Design the spacer that joins the top and bottom plates of a spraying drone's frame, 40 mm apart, and keeps them from sliding past each other when the arms and legs load them. M5 bolts pass through plates and spacer at 28, 85.5 and 121.5 mm to either side of its middle, all in one line, and each clamps with about 5 kN. Four are used in an aircraft, two with all six bolts and two with only four, and one part should serve both places. That makes 1,200 a year. Every gram counts, and the part gets wet with spray.

Six bolts in line, across a gap of 40 mm, suggest a flat bar on edge: 6061, 40 × 10 mm and 254 mm long, which leaves 5.5 mm beyond the last bolt's centre.

A solid bar would waste mass, as the plates need only posts at the bolts and something to carry shear between them. So each of the five bays is milled out to two triangles, with a 3 mm diagonal between them and 3 mm chords above and below. The diagonals alternate in direction.

Each bolt keeps a post 11 mm wide. Less the 5.3 mm hole, that is 88 mm², so 5 kN presses it with 57 MPa, far below the alloy's yield.

The windows' corners have a radius of 2.6 mm, so a 5 mm cutter makes them all. The holes are drilled in a jig, and the beam is anodised against the spray.

The part in build123d (millimetres):

```python
"""Truss beam."""

import math
from build123d import *

BOTH = (1, -1)
M5_CLEAR = 5.3
FRAME_H = 40
BEAM_L, BEAM_T, BEAM_WEB, BEAM_CORNER = 254, 10, 3, 2.6
LEG_X, LEG_SCREW, POST_X = 103.5, 18, 28
BEAM_BOLTS = (POST_X, LEG_X - LEG_SCREW, LEG_X + LEG_SCREW)


def rounded(corners):
    """A face from corners (x, y, radius)."""
    face = Face(Wire.make_polygon([c[:2] for c in corners]))
    for x, y, r in corners:
        if r:
            face = face.fillet_2d(r, [face.vertices().sort_by_distance((x, y, 0))[0]])
    return face if face.normal_at().Z > 0 else -face


def rod(d, at, way, length):
    return Solid.make_cylinder(d / 2, length, Plane(Vector(at), z_dir=Vector(way)))


def bores(holes):
    """The room that holes take. A hole is (mouth, direction, diameter, depth) and, if it is tapped, the depth of its thread."""
    out = []
    for at, way, d, depth, *thread in holes:
        if thread and thread[0] < depth:
            out += [rod(d - PITCH[d], at, way, depth), rod(d, at, way, thread[0])]
        else:
            out.append(rod(d, at, way, depth))
    return out


PITCH = {3: 0.5, 4: 0.7, 5: 0.8, 16: 1.5}
DOWN = (0, 0, -1)
BEAM_HOLES = [((s * x, 0, FRAME_H / 2), DOWN, M5_CLEAR, FRAME_H) for s in BOTH for x in BEAM_BOLTS]

edges = sorted(s * x for s in BOTH for x in BEAM_BOLTS)
with BuildPart() as beam:
    with BuildSketch(Plane.XZ):
        Rectangle(BEAM_L, FRAME_H)
        for k, (a, b) in enumerate(zip(edges, edges[1:])):
            x0, x1, z = a + 5.5, b - 5.5, (FRAME_H / 2 - BEAM_WEB) * (-1) ** k
            lap = BEAM_WEB / 2 * math.hypot(x1 - x0, 2 * z) / abs(2 * z)
            rise = math.copysign(lap * abs(2 * z) / (x1 - x0), z)
            for corners in ([(x0, rise - z), (x1 - lap, z), (x0, z)], [(x0 + lap, -z), (x1, -z), (x1, z - rise)]):
                add(rounded([(*c, BEAM_CORNER) for c in corners]), mode=Mode.SUBTRACT)
    extrude(amount=BEAM_T / 2, both=True)
    add(bores(BEAM_HOLES), mode=Mode.SUBTRACT)

result = beam.part
```
